- A folding blade for drone rotors that turn clockwise seen from above, two to a rotor.
- Datum: the blade's pivot at mid-height of its root; x outward along the blade, z up. The rotor's axis is at x = −28.
- Pivot: a 10 mm steel sleeve, with 24 mm washers above and below at z = ±3.25.
- Stops: upright 5 mm posts at x = −15.6, y = ±10.4. The root must meet them after folding 85° either way.
- Propeller diameter: at most 700 mm.
- Duty: 58 N of lift per blade at 4,430 rpm.
- Spray, sun, knocks from twigs; replaced in the field.
- 1,200 a year, paired by weight.

A twisted blade that is replaced in the field and made 1,200 times a year suits injection moulding. PA6-GF30 is tough enough for twigs.

The blade weighs about 57 g with its centre 143 mm from the rotor's axis, so it pulls 0.057 x 0.143 x 464² = 1.8 kN. The root is 28 mm wide and 6.5 mm thick with a 10.2 mm hole. That leaves 17.8 x 6.5 mm, or 16 MPa on average and near 47 MPa at the hole's edge. Moist PA6-GF30 breaks at about 100 MPa. The root's flat sides, 14 mm from the pivot, meet the posts at 85°.

The tip is at x = 315, which makes a 686 mm propeller. The pitch falls from 22° at x = 60 to 8° near the tip, since the tip moves faster. Thickness falls from 4.6 to 2 mm, which keeps mass inboard. The leading edge is on the −y side, for clockwise rotation. The tip turns up.

The model, in build123d:

```python
"""Blade CW."""

from build123d import *

ROOT_T = 6.5
ROOT_RADIUS = 14
BLADE_HOLE = 10.2
BLADE_ROWS = [
    (15, -ROOT_RADIUS, ROOT_RADIUS, 0, 0, ROOT_T, ROOT_T),
    (25, -17, 14.5, -2, 0.5, 6, 4.5),
    (42, -31, 17.5, -12, 4, 5.4, 1.6),
    (60, -39, 22, -18, 7, 4.6, 1),
    (90, -38, 23, -15.5, 7.5, 4.2, 1),
    (140, -33, 21, -9.5, 6.5, 3.8, 1),
    (195, -27, 17, -6, 4, 3.2, 1),
    (252, -21, 13, -4, 2, 2.6, 1),
    (298, -17, 8.5, -3, 0.5, 2, 1),
    (308, -17, 7, -2, 1, 2, 1),
    (315, -18, -2, 4, 7, 2, 1.6),
]


def blade_stations():
    """The blade's rows at close steps, on curves that pass through the given ones and never overshoot them."""
    steps = [b[0] - a[0] for a, b in zip(BLADE_ROWS, BLADE_ROWS[1:])]
    rates = [[(v - u) / h for u, v in zip(a, b)] for a, b, h in zip(BLADE_ROWS, BLADE_ROWS[1:], steps)]
    slopes = [[1] + [0] * 6, *[[2 * p * q / (p + q) if p * q > 0 else 0 for p, q in zip(a, b)] for a, b in zip(rates, rates[1:])], rates[-1]]
    stations = []
    for k, h in enumerate(steps):
        for t in (0, 1 / 3, 2 / 3):
            stations.append([(1 + 2 * t) * (1 - t) ** 2 * a + t * (1 - t) ** 2 * h * p + t * t * (3 - 2 * t) * b + t * t * (t - 1) * h * q
                             for a, b, p, q in zip(BLADE_ROWS[k], BLADE_ROWS[k + 1], slopes[k], slopes[k + 1])])
    return [*stations, BLADE_ROWS[-1]]


def blade_line(row, hand, side):
    """A section's upper (side 1), lower (-1) or middle (0) line, from trailing to leading edge."""
    x, trail_y, lead_y, trail_z, lead_z, thick, edge = row
    shares = (0, 0.2, 0.45, 0.7, 0.88, 0.97, 1)
    fullness = (0, 0.36, 0.76, 1, 0.8, 0.36, 0)
    points = [(x, hand * (trail_y + (lead_y - trail_y) * s), trail_z + (lead_z - trail_z) * s + (thick - edge) * f * (0.7 + side / 2) + side * edge / 2) for s, f in zip(shares, fullness)]
    return Edge.make_spline(points, parameters=shares)


def blade(hand):
    sections = []
    for row in blade_stations():
        upper, lower = blade_line(row, hand, 1), blade_line(row, hand, -1)
        sections.append(Face(Wire([upper, Edge.make_line(upper @ 1, lower @ 1), lower, Edge.make_line(lower @ 0, upper @ 0)])))
    with BuildPart() as piece:
        loft(sections)
        with BuildSketch():
            Circle(ROOT_RADIUS)
            Rectangle(BLADE_ROWS[0][0], 2 * ROOT_RADIUS, align=(Align.MIN, Align.CENTER))
            Circle(BLADE_HOLE / 2, mode=Mode.SUBTRACT)
        extrude(amount=ROOT_T / 2, both=True)
    return piece.part


with BuildPart() as piece:
    add(blade(1))
    mirror(about=Plane.XZ, mode=Mode.REPLACE)

result = piece.part
```
